This piston opens a valve against its springs in a 63 mm bore. Heights are from the pipe's axis, valve shut. It is clamped on a 9.96 mm stem seat between two 20 mm washers, the lower one's top at 85.5 mm, by an M10 nut. Air at 5.5 to 7 bar lifts it 10 mm, until it meets a shoulder at 116 mm that leaves a 53 mm opening. Two nested springs, 50 and 36 mm outside, press on it from a roof at 147.5 mm; they are 56 and 57 mm long when shut, and together push with 1,142 to 1,373 N. An O-ring of 56 x 3.5 mm seals it and a tape of 6 x 1.5 mm guides it. A second O-ring, 7.5 x 1.5 mm in a groove round the stem seat, seals the stem hole. The spring side breathes damp factory air. It makes 100 strokes a day, and 3,000 are needed a year.

Aluminium 6061-T6 is light, turns quickly from bar and stands damp air. Rim, grooves, spring seats and stem hole come from one chucking, so the piston runs true.

A cup shape saves height, because the springs start inside it. The outer spring stands at 91.5 mm in a 52 mm skirt; the inner one sits 1 mm lower in a 37 mm recess, which keeps the two apart. The web is 5 mm thick between the washers. The skirt's top at 106 mm gives the 10 mm stroke.

The body is 62.4 mm across, 0.3 mm off the bore all round, so only tape and seal touch it. The tape runs high on the skirt, well above the seal, to resist tilting. The seal groove's 57 mm floor squeezes its ring by 14%, which keeps friction low.

CAD program (CadQuery, mm):

```python
"""Piston."""

import cadquery as cq

STROKE = 10
CYLINDER_D = 63
SHOULDER_Z = 116
GLAND_TOP_Z = 81.5
PISTON_GROOVE = (57, 88.5, 4.15)
STEM_SHOULDER_Z, PISTON_WASHER_T = GLAND_TOP_Z + 2, 2  # when shut, the lower washer is 2 mm clear of the gland below it, so that the valve's seat takes all of the springs' force
STEM_THREAD_D = 10
PISTON_D, PISTON_Z, PISTON_TOP_Z, SKIRT_BORE = CYLINDER_D - 0.6, STEM_SHOULDER_Z + PISTON_WASHER_T, SHOULDER_Z - STROKE, 52
BAND_GROOVE = (60, 98, 6.2)
OUTER_SEAT_Z, INNER_SEAT_Z, INNER_SEAT_D = 91.5, 90.5, 37


def disc(d, z0, z1):
    return cq.Workplane("XY", origin=(0, 0, z0)).circle(d / 2).extrude(z1 - z0)


def ring(outer, inner, z0, z1):
    return cq.Workplane("XY", origin=(0, 0, z0)).circle(outer / 2).circle(inner / 2).extrude(z1 - z0)


piston = disc(PISTON_D, PISTON_Z, PISTON_TOP_Z).edges("%CIRCLE").chamfer(0.5)
for floor, z, width in (PISTON_GROOVE, BAND_GROOVE):
    piston = piston.cut(ring(CYLINDER_D, floor, z, z + width))
piston = (
    piston.cut(disc(SKIRT_BORE, OUTER_SEAT_Z, PISTON_TOP_Z))
    .cut(disc(INNER_SEAT_D, INNER_SEAT_Z, OUTER_SEAT_Z))
    .faces("<Z").workplane().hole(STEM_THREAD_D)
    .faces("<Z").edges(cq.selectors.RadiusNthSelector(0)).chamfer(0.6)
)

result = piston
```
